Two round caps finish the shoulders of a lawn mower's charging dock and keep rain off the screw holes there. We need 60,000 a year.

Take the flat seat as z = 0. It is 48 mm across and stands above the shoulder round it, by 0.3 mm at the back and 0.9 mm at the front. On it stands a ring, 43 mm inside and 48 mm outside at its root, 3.7 mm high. A 4.2 mm tapping screw comes up through the centre and reaches z = 10. The front face of the housing lies 32 mm from the centre. A fitter holds the cap by hand while driving the screw from below. There is no other load. The dock stays outdoors in sun and rain.

The cap only has to shed water and hold one screw, so it is a plain PP moulding, 53 mm across and 20.7 mm high, with walls of about 2.3 mm. The PP must be a black, UV-stabilised grade, as sun makes ordinary PP brittle.

A central boss, 7.8 mm across at its foot, stands on the seat and takes the screw in a 3.45 mm pilot hole. The rim stops 0.6 mm higher, so the screw always pulls the boss down and not the rim, and water can drain out under it. The skirt passes outside the seat's ring with about 0.3 mm a side, which centres the cap and puts the ring behind the gap as a dam.

Thirty-six flutes, 0.8 mm deep, give the fitter's hand a hold against the screw's torque. They run out at the top, so the mould opens straight along the axis.

CAD program (build123d, mm):

```python
"""Tower cap."""

import math
from functools import cache
from build123d import *

CUT = Mode.SUBTRACT
DRAFT = 1.0
LARGE_PILOT = 3.3
LARGE_BOSS = 8.6
SHOULDER_Z = 143
CAP_D = 53
CAP_TOP = 164
CAP_FLUTES = 36


def slope(degrees):
    return math.tan(math.radians(degrees))


def inset(corners, by):
    """The outline moved inward, its corner radii following."""
    spots = [Vector(*c[:2]) for c in corners]
    hand = math.copysign(1, sum(a.cross(b).Z for a, b in zip(spots, spots[1:] + spots[:1])))
    out = []
    for k, (p, c) in enumerate(zip(spots, corners)):
        a, b = (p - spots[k - 1]).normalized(), (spots[(k + 1) % len(spots)] - p).normalized()
        q = p + Vector(-a.Y - b.Y, a.X + b.X) * (hand * by / (1 + a.dot(b)))
        r = c[2] if len(c) > 2 else 0
        out.append((q.X, q.Y, max(r - by * math.copysign(1, a.cross(b).Z * hand), 0.3) if r else 0))
    return out


def sides(corners, z):
    """The lines and arcs through corners (x, y) or (x, y, radius)."""
    spots, bends = [Vector(*c[:2], z) for c in corners], []
    for k, (p, c) in enumerate(zip(spots, corners)):
        r = c[2] if len(c) > 2 else 0
        a, b = (spots[k - 1] - p).normalized(), (spots[(k + 1) % len(spots)] - p).normalized()
        half = math.radians(a.get_angle(b)) / 2
        reach = r / math.tan(half)
        bends.append((p + a * reach, p + (a + b).normalized() * (r / math.sin(half) - r), p + b * reach) if r else (p,))
    edges = []
    for this, after in zip(bends, bends[1:] + bends[:1]):
        edges += [Edge.make_three_point_arc(*this)] if len(this) > 1 else []
        edges.append(Edge.make_line(this[-1], after[0]))
    return edges


def outline(corners, z=0):
    return Wire(sides(corners, z))


def section(profile):
    """The half section of a round piece, from corners (radius, z)."""
    return Plane.XZ * Face(outline(profile))


def flank(a, b):
    """The face between two sides: a plane or a cone where it can be."""
    if a.geom_type == GeomType.LINE and abs((a % 0).cross(b % 0).dot(b @ 0 - a @ 0)) < 1e-8:
        return Face(Wire.make_polygon([a @ 0, a @ 1, b @ 1, b @ 0]))
    if a.geom_type == GeomType.CIRCLE and (a % 0 - b % 0).length + (a % 1 - b % 1).length + (a.arc_center - b.arc_center).cross(Vector(0, 0, 1)).length < 1e-7:
        return Face.revolve(Edge.make_line(a @ 0, b @ 0), math.degrees(a.length / a.radius), Axis(a.arc_center, (a @ 0 - a.arc_center).cross(a % 0)))
    return Face.make_surface_from_curves(a, b)


def stack(*levels, on=Plane.XY):
    """A solid through outlines, each with its height."""
    rings = [sides(*level) for level in levels]
    faces = [flank(a, b) for low, high in zip(rings, rings[1:]) for a, b in zip(low, high)]
    return on * Solid(Shell(faces + [Face(Wire(rings[0])), Face(Wire(rings[-1]))])).fix()


def pegs(spots, z0, z1, d, draft=0, on=Plane.XY):
    """Round bosses or holes of diameter d at z0, narrowing toward z1."""
    high, way = abs(z1 - z0), (0, 0, math.copysign(1, z1 - z0))
    planes = [Plane((*p[:2], z0), z_dir=way) for p in spots]
    if not draft:
        return [on * Solid.make_cylinder(d / 2, high, p) for p in planes]
    return [on * Solid.make_cone(d / 2, d / 2 - high * slope(draft), high, p) for p in planes]


def circled(solids, count, step=None, x=0):
    return [Pos(x, 0) * Rot(0, 0, k * (step or 360 / count)) * s for k in range(count) for s in solids]


def shifted(spots, x, y=0):
    return [(p[0] + x, p[1] + y, *p[2:]) for p in spots]


AXIS = [(0, 0)]


def fluted(d, z0, z1, count, wide, deep):
    """Cutters for the grip of a knob."""
    flute = [(d / 2 + 1, -wide / 2 - 0.6), (d / 2 + 1, wide / 2 + 0.6), (d / 2 - deep, wide / 2 - 0.4), (d / 2 - deep, -wide / 2 + 0.4)]
    return circled([stack((flute, z0), (shifted(inset(flute, -0.15), -(z1 - z0) * slope(DRAFT)), z1))], count)


@cache
def make_tower_cap():
    r, high = CAP_D / 2, CAP_TOP - SHOULDER_Z - 0.3
    with BuildPart() as cap:
        revolve(section([(r - 2.3, 0.6), (r, 0.6), (r - 0.35, high - 0.6, 0.8), (8, high), (0, high), (0, high - 2.2), (r - 2.8, high - 2.6)]))
        add(fluted(CAP_D, 3, high + 1, CAP_FLUTES, 1.6, 0.8), mode=CUT)
        add(pegs(AXIS, 0, high - 1, LARGE_BOSS - 0.8, -0.5))
        add(pegs(AXIS, 0, high - 2.2, LARGE_PILOT + 0.15, 0.5), mode=CUT)
    return cap.part


result = make_tower_cap()
```
